The cap closes the top of an air motor, clamps it and lets its exhaust out. Heights in mm from the underside of the cap's flange.

- Sleeve: 33 outside, ends at -0.3. Plain 30.1 mouth for 2 mm, then M30x1. Sealed by a 27x1.5 O-ring.
- Motor: a column of 15.5 diameter, edge broken 0.3, ends at -5.5. The cap presses on it with 2.5 kN, at 15 N m.
- Silencer ring: 28 outside, 16 inside, held down at -8. Exhaust comes up through it, 78 l/min of free air, and must leave upward.
- Inlet: M12x1 from above, with a 16.5 shoulder on the cap's top; its nozzle passes into the column.
- 400 a year, in a visible place.

The cap does three jobs at three diameters, all turned from stainless 303 in line with each other.

At the centre, M12x1 takes the inlet, and the face around it presses on the column: 2,500 N on about 61 mm² is 41 MPa. Outside that, a 25 mm recess, 2.5 deep, collects air from the silencer, whose edge is held by the cap's rim at -8. At the outside, M30x1 pulls on the sleeve, and its relief is also the O-ring's groove.

Eight 2.5 mm holes on a 21.5 mm circle clear the inlet's shoulder and open into the recess. Together they are 39 mm², so 78 l/min leaves at about 33 m/s. They also take a pin spanner for the 15 N m, which keeps the 4 mm flange free of flats.

CAD program (OpenSCAD, mm):

```openscad
// Rear cap.

$fn = 96;

M12 = 12;
M30 = 30;
EDGE = 0.3;
LEAD_IN = 0.5;
THREAD_START = 0.7;
THICK_DEPTH = 1.2;
THICK_W = 2;
BODY_D = 33;
MOUTH_D = 30.1;  // the sleeve's seat for an O-ring at each end
CAP_T = 4;
CAP_THREAD_L = 8;
PLENUM_D = 25;
PLENUM_L = 2.5;
VENTS = 8;  // exhaust holes, which also take a pin spanner
VENT_D = 2.5;
VENT_PCD = 21.5;
CAP_RELIEF_D = MOUTH_D - 2 * THICK_DEPTH;  // holds an O-ring
eps = 0.01;

CAP_OUTSIDE = [
    [M30 / 2 - THREAD_START, -CAP_THREAD_L],
    [M30 / 2, -CAP_THREAD_L + THREAD_START],
    [M30 / 2, 0],
    [BODY_D / 2, 0],
    [BODY_D / 2, CAP_T - LEAD_IN],
    [BODY_D / 2 - LEAD_IN, CAP_T]
];

// from the outer face down to the plenum's mouth
CAP_INSIDE = [
    [M12 / 2 + EDGE, CAP_T],
    [M12 / 2, CAP_T - EDGE],
    [M12 / 2, PLENUM_L - CAP_THREAD_L],
    [PLENUM_D / 2, PLENUM_L - CAP_THREAD_L],
    [PLENUM_D / 2, -CAP_THREAD_L]
];

// The half section of the turned piece, with its O-ring groove.
module half_section() {
    difference() {
        polygon(concat(CAP_OUTSIDE, CAP_INSIDE));
        translate([CAP_RELIEF_D / 2, -THICK_W])
            square([(M30 - CAP_RELIEF_D) / 2 + eps, THICK_W]);
    }
}

module vents() {
    for (i = [0 : VENTS - 1])
        rotate([0, 0, i * 360 / VENTS])
            translate([VENT_PCD / 2, 0, -CAP_THREAD_L - eps])
                cylinder(d = VENT_D, h = CAP_THREAD_L + CAP_T + 2 * eps);
}

difference() {
    rotate_extrude() half_section();
    vents();
}
```
